Design the piston for a 114.3 mm honed aluminium bore at 6.9 bar, 18.9 mm stroke. Heights are from the end face of its steel rod.

The rod is 27.96 mm in diameter, with an M10 thread, a face seal, and a 3 mm dowel standing 2 mm proud at radius 10.9 mm. The rod may be fitted in any of three positions, 120° apart. At the bottom the piston stops on a bush flange, 52 mm across, whose top is then 4 mm below the datum; the cylinder floor is 4 mm lower still. At the top it stops on a flat cap 7.6 mm above the datum, where a 3.5 mm air passage in the wall is centred at 6.4 mm.

Magnetic switches outside, 68 mm from the axis and, seen from above, 38.5° clockwise from one of the dowel's three positions, must sense it. A fitter has to lift it out from above. Grease, up to 150 °C; 250 a year.

Bare aluminium must not touch an aluminium bore. I turn the rim to 113.7 mm, 0.3 mm clear all round, and let a PTFE-bronze strip in a 111.2 mm groove do the guiding. Above it a 107.5 × 3.5 O-ring sits in a 108.3 mm groove, squeezed by 14%.

The piece is 7075-T6 and 14.3 mm high. Rim, grooves and rod socket are turned in one chucking, so they share an axis. The underside is hollowed to 54 mm over the bush's flange. On top a 46 mm boss, 1 mm high, meets the cap, so air can spread over the rest at once. A 1.3 mm chamfer on the rim uncovers the passage.

Since the rod has three possible positions, there are three dowel holes and three magnet seats, 120° apart; one magnet always faces the switches. Three M5 threads in the top serve to hold the piston and pull it out.

The model, in OpenSCAD:

```openscad
// Piston. Origin in the underside.

$fn = 96;

BORE_D = 114.3;  // H7 as anodised and honed
STROKE = 18.9;  // of the piston
CHAMFER = 0.5;
EDGE = 0.3;
THREAD_LEAD = 0.2;
DRILL_ANGLE = 118;
LAND_ANGLES = [0, 120, 240];
JAW_ANGLES = [60, 180, 300];
SEAT_Z = 81.5;
FLOOR_Z = 42.5;
ROD_D = 28;
SPIGOT_L = 4.5;
KEY_R = 10.9;
FLANGE_T = 4;
// the rim runs clear of the bore; the chamfer uncovers the upper passage
PISTON_D = 113.7;
PISTON_CHAMFER = 1.3;
// the underside is hollowed over the bush's flange
SKIRT_D = 54;
SKIRT_L = 2.7;
PISTON_Z = FLOOR_Z + FLANGE_T + STROKE - SKIRT_L;  // underside with the piston up against the cap, on the same scale as FLOOR_Z and SEAT_Z
PISTON_H = SEAT_Z - SPIGOT_L - PISTON_Z;
// stops on the cap
BOSS_D = 46;
BOSS_H = 1;
SOCKET_L = 4;
SOCKET_Z = SKIRT_L + SOCKET_L;
BAND_T = 1.55;
BAND_GROOVE_D = BORE_D - 2 * BAND_T;
BAND_GROOVE_W = 4;
BAND_GROOVE_Z = 1.2;
PISTON_GROOVE_D = 108.3;
PISTON_GROOVE_W = 4.3;
PISTON_GROOVE_Z = 6.7;
PISTON_HOLE_D = 10.5;
PISTON_SINK_D = 23.2;
KEY_HOLE_D = 3.2;
KEY_HOLE_L = 2.5;
// M5, in line with the dowel holes, to hold, turn and pull the piston by
PULL_R = 36;
PULL_THREAD_L = 7;
PULL_DRILL_L = 9;
MAGNET_R = 46;
MAGNET_ANGLE = 21.5;
MAGNET_SEAT_D = 12.1;
MAGNET_SEAT_L = 8.5;
M5 = [5, 0.8, 4.2];

RIM_H = PISTON_H - BOSS_H;
rim_r = PISTON_D / 2;
eps = 0.01;

function drill_point(d) = d / 2 / tan(DRILL_ANGLE / 2);

function groove(d, z, width) =
    [[rim_r, z], [d / 2, z], [d / 2, z + width], [rim_r, z + width]];

// Places the children at this radius, angle and height.
module polar(radius, angle, z) {
    rotate(angle) translate([radius, 0, z]) children();
}

// The holes go down from the origin.
module drilled_hole(d, depth) {
    rotate_extrude()
        polygon([[0, eps], [d / 2, eps], [d / 2, -depth], [0, -depth - drill_point(d)]]);
}

module countersunk_hole(d, sink_d, depth, angle = 90) {
    sink_l = (sink_d - d) / 2 / tan(angle / 2);
    rotate_extrude()
        polygon([
            [0, eps], [sink_d / 2, eps], [sink_d / 2, 0],
            [d / 2, -sink_l], [d / 2, -depth], [0, -depth]
        ]);
}

// A thread at its major diameter with a chamfered mouth, and the tap drill beyond it.
module tapped_hole(thread, thread_l, drill_l, lead = THREAD_LEAD) {
    countersunk_hole(thread[0], thread[0] + 2 * lead, thread_l);
    drilled_hole(thread[2], drill_l);
}

module chamfered_hole(d, depth) {
    countersunk_hole(d, d + 2 * EDGE, depth);
}

// The turned piece's outline as [radius, height].
module half_section() {
    polygon([
        [SKIRT_D / 2 + CHAMFER, 0], [rim_r - EDGE, 0], [rim_r, EDGE],
        each groove(BAND_GROOVE_D, BAND_GROOVE_Z, BAND_GROOVE_W),
        each groove(PISTON_GROOVE_D, PISTON_GROOVE_Z, PISTON_GROOVE_W),
        [rim_r, RIM_H - PISTON_CHAMFER], [rim_r - PISTON_CHAMFER, RIM_H],
        [BOSS_D / 2 + BOSS_H, RIM_H], [BOSS_D / 2, PISTON_H],
        [0, PISTON_H], [0, SOCKET_Z], [ROD_D / 2, SOCKET_Z],
        [ROD_D / 2, SKIRT_L + CHAMFER], [ROD_D / 2 + CHAMFER, SKIRT_L],
        [SKIRT_D / 2, SKIRT_L], [SKIRT_D / 2, CHAMFER]
    ]);
}

module piston() {
    difference() {
        rotate_extrude($fn = 360) half_section();

        translate([0, 0, PISTON_H])
            countersunk_hole(PISTON_HOLE_D, PISTON_SINK_D, PISTON_H);

        for (a = LAND_ANGLES)
            polar(MAGNET_R, a + MAGNET_ANGLE, RIM_H)
                chamfered_hole(MAGNET_SEAT_D, MAGNET_SEAT_L);

        for (a = JAW_ANGLES) {
            polar(PULL_R, a, RIM_H)
                tapped_hole(M5, PULL_THREAD_L, PULL_DRILL_L);

            polar(KEY_R, a, SOCKET_Z) rotate([180, 0, 0]) {
                countersunk_hole(KEY_HOLE_D, KEY_HOLE_D + 2 * EDGE, KEY_HOLE_L, DRILL_ANGLE);
                drilled_hole(KEY_HOLE_D, KEY_HOLE_L);
            }
        }
    }
}

piston();
```
